- Forms one long side of a scissor lift's base and guides the roller at the foot of an arm.
- Datum: the base's front end, underside and outer side face.
- Base length: 2355 mm. Cross bars 100 mm high are welded in at both ends.
- Roller: 79.4 mm diameter, 29 mm wide. Its axis is 50 mm up, its middle plane 30.5 mm in from the outer face, and it travels from 110 to 210 mm from the front end.
- Roller load: 9 kN upward at full load.
- The base's two sides and its floor share a lengthwise pull of 149 kN.
- The lowered platform's frame is 151 mm up; at least 50 mm must stay free between the two frames. A contact edge under the platform's rim hangs 16 mm lower, right over the base's side; a touch on it stops the descent.
- 120 a year.

The roller is pushed up, not down, so the track needs a top flange as well as a bottom one. A channel opening inward gives both, and also serves as the frame's side.

The section is 100 x 50 mm with 10 mm walls, 2355 mm long, in S355. Its 80 mm opening leaves the roller 0.6 mm of play. The flange reaches 5 mm past the roller's inner face, and the web clears its outer face by 6 mm.

No standard rolled channel has this section: UPN 100 has a 6 mm web and sloping 8.5 mm flanges. It is therefore welded from three 10 mm flats, a web 100 mm wide and two flanges 40 mm wide, with full-penetration welds made from outside. These are ground flush with the top and underside: a bead 2 mm proud on top would leave only 49 mm under the lowered platform's frame. An 80 mm spacer holds the flanges apart during welding. Where the opening then measures under 80 mm between 60 and 260 mm from the front end, it is ground out, or the roller would jam.

The upward 9 kN acts 20.5 mm from the web. Spread over 100 mm of flange, that is 185 N m / 1667 mm³ = 111 MPa.

At 100 mm high, the channel leaves 51 mm under the lowered platform's frame, and 35 mm under its contact edge. It has no holes; everything joins by welding.

The model, in OpenSCAD:

```openscad
// Base channel.
//
// It runs along Y and opens toward +X. The origin lies on the web's outer face, half-way along and half-way up,
// so the underside is at z = -50. Both ends are alike; either can be the front.

$fn = 96;

LIFT_BASE_Y = [6245, 8600];
CHANNEL_H = 100;
CHANNEL_W = 50;
CHANNEL_T = 10;

module channel(long) {
    w = CHANNEL_W;
    h = CHANNEL_H / 2;
    t = CHANNEL_T;
    rotate([90, 0, 0])
        linear_extrude(height = long, center = true)
            polygon([[0, -h], [w, -h], [w, t - h], [t, t - h], [t, h - t], [w, h - t], [w, h], [0, h]]);
}

channel(LIFT_BASE_Y[1] - LIFT_BASE_Y[0]);
```
